The hub links a servo motor's shaft to the sun gear of a planetary gearbox, and the motor must pull out of it without disturbing the gears. Stations run from the motor's face, minus toward the gears.

The motor shaft is 22 mm and reaches to -57 mm; its keyway stays empty. A clamp collar, bore 26 and 14 mm wide, sits from -34 to -20 mm. The hub runs in one bearing, 30 x 47 x 9, from -58 to -49 mm, and must be fixed in it both ways. A lip seal for 30 mm, from -44.5 to -37.5 mm, keeps the grease in and is pushed on from the motor side. The sun's 9 mm shank is pressed in from the gear side, from -67.5 to -59 mm. From -62 mm on, the hub turns inside the planet carrier: in a 40 mm recess that holds a circlip, and from -67 mm on in a 24 mm bore.

It passes 18 N m at peak and turns at 2,500 rpm. We need 5,000 a year.

A thin sleeve closes easily under the collar, and a long one guides the shaft, so the 22 mm bore runs 38 mm deep with a 2 mm wall where the collar sits. A 1.5 mm slit cuts both sides of that sleeve and stops at -33 mm, 4.5 mm short of the seal, so no grease escapes through it. The grip should be about 25 N m against the 18 needed, an estimate to be tested.

The hub is turned from 42CrMo4. The seal's track is hardened first; the bearing seat and both bores are ground afterwards, so they end up true to each other. The track is 29.9 mm, just under the bearing seat, and begins with a 20° cone for the lip.

A 34 mm shoulder and a snap-ring groove hold the bearing. The nose is 21 mm, which leaves 1.5 mm inside the 24 mm bore and 6 mm of wall round the sun's shank. A 6 mm hole joins the two bores.

CAD program (build123d, mm):

```python
"""Input hub."""

from math import radians, tan
from build123d import *

BEARING_FIT = 0.01
TRACK_RELIEF, LEAD_ANGLE, LEAD_START = 0.1, 20, {25: 22.5, 30: 27.3}  # DIN 3760: a seal's track (h11) lies under the bearing's seat, and begins with a cone
INPUT_BEARING = (30, 47, 9)  # 6906
INPUT_SEAL = (30, 50, 7)
CLIP_30 = (29, 33.6, 1.5)  # snap ring SW 30, without lugs: it turns inside the circlip that holds the bearing's outer ring
CLIP_PLAY = 0.1
FRAME = 130
SHAFT_D, SHAFT_OUT = 22, 57
X_PLUG = -27
SUN_SHANK_D = 9
X_HUB = -67.5
X_SUN_END = -59
X_INPUT_BEARING = -58
COLLAR_BORE = 26
COLLAR_W = 14
SLIT_W = 1.5
X_COLLAR = X_PLUG - COLLAR_W / 2
UP = (Align.CENTER, Align.CENTER, Align.MIN)


def stepped(start, steps, side=1, edge=0.5):
    """Points (radius, z) of a turned surface from its steps (diameter, end): side 1 a shaft, -1 a bore. Outside corners are chamfered."""
    points = []
    for k, (d, end) in enumerate(steps):
        for z, way, other in ((start, 1, k - 1), (end, -1, k + 1)):
            rise = side * (d - steps[other][0]) / 2 if 0 <= other < len(steps) else 1e3
            c = min(edge, 0.6 * rise, 0.4 * (end - start))
            points += [(d / 2 - side * c, z), (d / 2, z + way * c)][::way] if c and rise > TRACK_RELIEF else [(d / 2, z)]
        start = end
    return points


def led_in(points, seal, way):
    """A shaft's points with the cone that opens a lip seal in place of the chamfer of its track; the seal slides on toward way."""
    r, start = (seal[0] - TRACK_RELIEF) / 2, LEAD_START[seal[0]] / 2
    points = points[::way]
    k = next(k for k, p in enumerate(points) if p[0] == r)
    z = points[k - 1][1]
    return (points[:k - 1] + [(start, z), (r, z + way * (r - start) / tan(radians(LEAD_ANGLE)))] + points[k + 1:])[::way]


def section(outside, inside=None):
    """The half section between two lines of points (radius, z), or between one and the axis."""
    inside = inside or [(0, outside[0][1]), (0, outside[-1][1])]
    with BuildSketch(Plane.XZ) as half:
        with BuildLine():
            Polyline(*outside, *inside[::-1], close=True)
        make_face()
    return half.sketch


def band(d1, d2, z, width):
    """The half section of a plain ring or groove."""
    return section([(max(d1, d2) / 2, z), (max(d1, d2) / 2, z + width)], [(min(d1, d2) / 2, z), (min(d1, d2) / 2, z + width)])


HUB_STEPS = [
    (21, X_INPUT_BEARING - 3),
    (34, X_INPUT_BEARING),
    (INPUT_BEARING[0] + BEARING_FIT, X_INPUT_BEARING + INPUT_BEARING[2] + CLIP_30[2] / 2),
    (INPUT_SEAL[0] - TRACK_RELIEF, X_COLLAR),
    (COLLAR_BORE - 0.02, X_COLLAR + COLLAR_W),
]
HUB_OUTSIDE = led_in(stepped(X_HUB, HUB_STEPS, edge=0.4), INPUT_SEAL, -1)
HUB_SEAT = stepped(X_HUB, [(SUN_SHANK_D, 0)], -1, 0.4)[:2] + [(SUN_SHANK_D / 2, X_SUN_END)]
HUB_BORE = [(SHAFT_D / 2, -SHAFT_OUT - 1)] + stepped(X_HUB, [(SHAFT_D, X_COLLAR + COLLAR_W)], -1)[2:]
HUB_VENT = 6
HUB_GROOVE = (CLIP_30[0], X_INPUT_BEARING + INPUT_BEARING[2], CLIP_30[2] + CLIP_PLAY)

with BuildPart() as hub:
    revolve(section(HUB_OUTSIDE, [*HUB_SEAT, (HUB_VENT / 2, X_SUN_END), (HUB_VENT / 2, HUB_BORE[0][1]), *HUB_BORE]), Axis.Z)
    revolve(band(FRAME, *HUB_GROOVE), Axis.Z, mode=Mode.SUBTRACT)
    with Locations((0, 0, X_COLLAR + 1)):
        Box(SLIT_W, FRAME, COLLAR_W, align=UP, mode=Mode.SUBTRACT)

result = hub.part
```
